Each stator tooth in this motor needs an insulating cap on both ends to carry the coil round the iron. Twelve teeth make 24 caps a motor and 480,000 a year.

Heights count from the iron's end face, radii from the motor's axis. Teeth are 3.7 mm wide between radii 13.4 and 24, end at 12.5 and stand 30° apart. A 1.5 mm hole lies on the tooth's centreline at radius 25.4. A slot liner stands 2 mm proud of the iron on each flank. The coil crosses the end in a bundle 2.8 mm high, wound under tension. At one end a 1 mm circuit board, 50 mm across, lies 5 mm above the iron, with a round notch of 2.6 mm in its rim at each tooth. The frame, fitted at 175 °C, leaves 53 mm diameter; at the other end only 50.6 mm is free above height 2.

The cap has to keep wire off the iron's edges, hold the bundle in place and survive a frame at 175 °C beside it. Glass-filled PA6 does that, and 480,000 a year suit a multi-cavity injection mould.

A 1.2 mm plate covers the iron. Over the tooth it rises to a saddle 2 mm high, level with the liner's end, so the wire passes from one to the other without a step. R0.7 on the saddle's edges spares the enamel.

Cheeks at the tip and the root rise to 5 mm. The bundle ends at 4.8 mm, so the board rests on the outer cheeks and not on the wire. A crest 1.6 mm wide and 1 mm high on the outer cheek enters the board's notch and turns it to its place.

A 1.4 × 2 mm peg places the cap, and three crush ribs on it hold the cap until the coil binds it. A plain peg has 0.1 mm of play in the 1.5 mm hole, so a cap on the core's underside would drop off. The ribs are 1.6 mm across their tips at the cap, where the hole squeezes each by 0.05 mm, and taper to 1.46 mm, so that the peg enters freely. The outside is 52.6 mm across, inside the frame's 53 mm, and each side stands back 0.3 mm from the joint between teeth.

CAD program (FreeCAD, mm):

```python
"""Insulator."""

import math
import FreeCAD as App
import Part
from FreeCAD import Vector

BORE_D = 25
TEETH = 12
TOOTH_W = 3.7
SLOT_FROM = 13.4
SLOT_TO = 23.7
SLOT_GAP = 2
TOOTH_ANGLE = 360 / TEETH
COIL_GAP = 0.3
CAP_D, CAP_T, SADDLE_T, SADDLE_R, CHEEK_D, CHEEK_H, CHEEK_DRAFT = 52.6, 1.2, 2, 0.7, 50, 5, 0.5
PEG_D = 1.4
PEG_L = 2
PEG_R = 25.4
PEG_RIBS, PEG_RIB_R, PEG_RIB_L = 3, 0.65, 1.5
PEG_RIB_D, PEG_RIB_END_D = 1.6, 1.46  # across the ribs' tips, at the cap and at their ends; the hole is 1.5
CREST_W = 1.6
RING_BOARD_T = 1

UP = Vector(0, 0, 1)


def polar(radius, angle):
    return radius * math.cos(math.radians(angle)), radius * math.sin(math.radians(angle))


def face(points):
    return Part.Face(Part.makePolygon(points + points[:1]))


def symmetric(side):
    """A counterclockwise outline from its corners on the +Y side, in order of rising X."""
    return [(x, -y) for x, y in side] + side[::-1]


def seam_away(shape):
    """A round shape about Z, with its seam on the side away from the tooth."""
    return shape.rotated(Vector(0, 0, 0), UP, 180)


def drafted(outline, z, length, angle):
    """A counterclockwise outline drawn upward, its walls leaning in by the draft angle."""
    lean = length * math.tan(math.radians(angle))
    low = [Vector(x, y, z) for x, y in outline]
    high = []
    for before, corner, after in zip(low[-1:] + low[:-1], low, low[1:] + low[:1]):
        a = UP.cross(corner - before).normalize()
        b = UP.cross(after - corner).normalize()
        high.append(corner + (a + b) * (lean / (1 + a.dot(b))) + UP * length)
    walls = [face([low[i - 1], low[i], high[i], high[i - 1]]) for i in range(len(low))]
    return Part.makeSolid(Part.makeShell([face(low[::-1]), face(high)] + walls))


def coil_side(gap):
    """The room beside the tooth that lies along X: its corners at the tip, at the root, and on the slot's middle."""
    cos, sin = polar(1, TOOTH_ANGLE / 2)
    flank, near, far, clear = TOOTH_W / 2, SLOT_FROM, SLOT_TO, gap / 2
    return [(near, flank), ((far - flank * sin) / cos, flank), (far * cos + clear * sin, far * sin - clear * cos), (near, (near * sin - clear) / cos)]


def make_insulator():
    """The cap on one end of a tooth: a saddle for the coil, between two cheeks."""
    neck_tip, neck_root, back, _ = coil_side(2 * COIL_GAP)
    tip_corner = coil_side(SLOT_GAP)[3]
    tip, root = neck_tip[0], neck_root[0]

    # The sides run along the slot's middle, past the bore and past the rim
    dx, dy = polar(2, TOOTH_ANGLE / 2)
    tip_side = [(tip_corner[0] - dx, tip_corner[1] - dy), tip_corner]
    dx, dy = polar(5, TOOTH_ANGLE / 2)
    root_side = [neck_root, back, (back[0] + dx, back[1] + dy)]

    plan = face([Vector(x, y, 0) for x, y in symmetric(tip_side + [neck_tip] + root_side)])
    cap = plan.extrude(Vector(0, 0, CAP_T))
    cap = cap.common(seam_away(Part.makeCylinder(CAP_D / 2, CAP_T)))
    cap = cap.cut(seam_away(Part.makeCylinder(BORE_D / 2, CAP_T)))

    saddle = Part.makeBox(root - tip + SADDLE_R, TOOTH_W, SADDLE_T, Vector(tip - SADDLE_R / 2, -TOOTH_W / 2, 0))
    saddle = saddle.makeFillet(SADDLE_R, [e for e in saddle.Edges if e.BoundBox.ZMin > SADDLE_T / 2 and e.BoundBox.XLength > TOOTH_W])

    height = CHEEK_H - CAP_T
    lean = height * math.tan(math.radians(CHEEK_DRAFT))
    base = Vector(0, 0, CAP_T)
    tip_cheek = drafted(symmetric(tip_side), CAP_T, height, CHEEK_DRAFT)
    tip_cheek = tip_cheek.cut(seam_away(Part.makeCone(BORE_D / 2, BORE_D / 2 + lean, height, base)))
    root_cheek = drafted(symmetric(root_side), CAP_T, height, CHEEK_DRAFT)
    root_cheek = root_cheek.common(seam_away(Part.makeCone(CHEEK_D / 2, CHEEK_D / 2 - lean, height, base)))

    crest = Part.makeBox(CAP_D / 2 - root, CREST_W, RING_BOARD_T, Vector(root + lean, -CREST_W / 2, CHEEK_H))
    crest = crest.common(seam_away(Part.makeCylinder(CHEEK_D / 2 - lean, RING_BOARD_T, Vector(0, 0, CHEEK_H))))

    peg = Part.makeCylinder(PEG_D / 2, PEG_L, Vector(PEG_R, 0, -PEG_L))
    peg = peg.makeChamfer(0.2, [e for e in peg.Edges if e.BoundBox.ZMax < -PEG_L / 2])

    # Crush ribs, which hold the cap until the coil binds it
    rib = Part.makeCone(PEG_RIB_END_D / 2 - PEG_RIB_R, PEG_RIB_D / 2 - PEG_RIB_R, PEG_RIB_L, Vector(-PEG_RIB_R, 0, -PEG_RIB_L))
    ribs = [rib.rotated(Vector(0, 0, 0), UP, 180 + i * 360 / PEG_RIBS).translated(Vector(PEG_R, 0, 0)) for i in range(PEG_RIBS)]

    return cap.multiFuse([saddle, tip_cheek, root_cheek, crest, peg] + ribs).removeSplitter()


result = make_insulator()
Part.show(result)
```
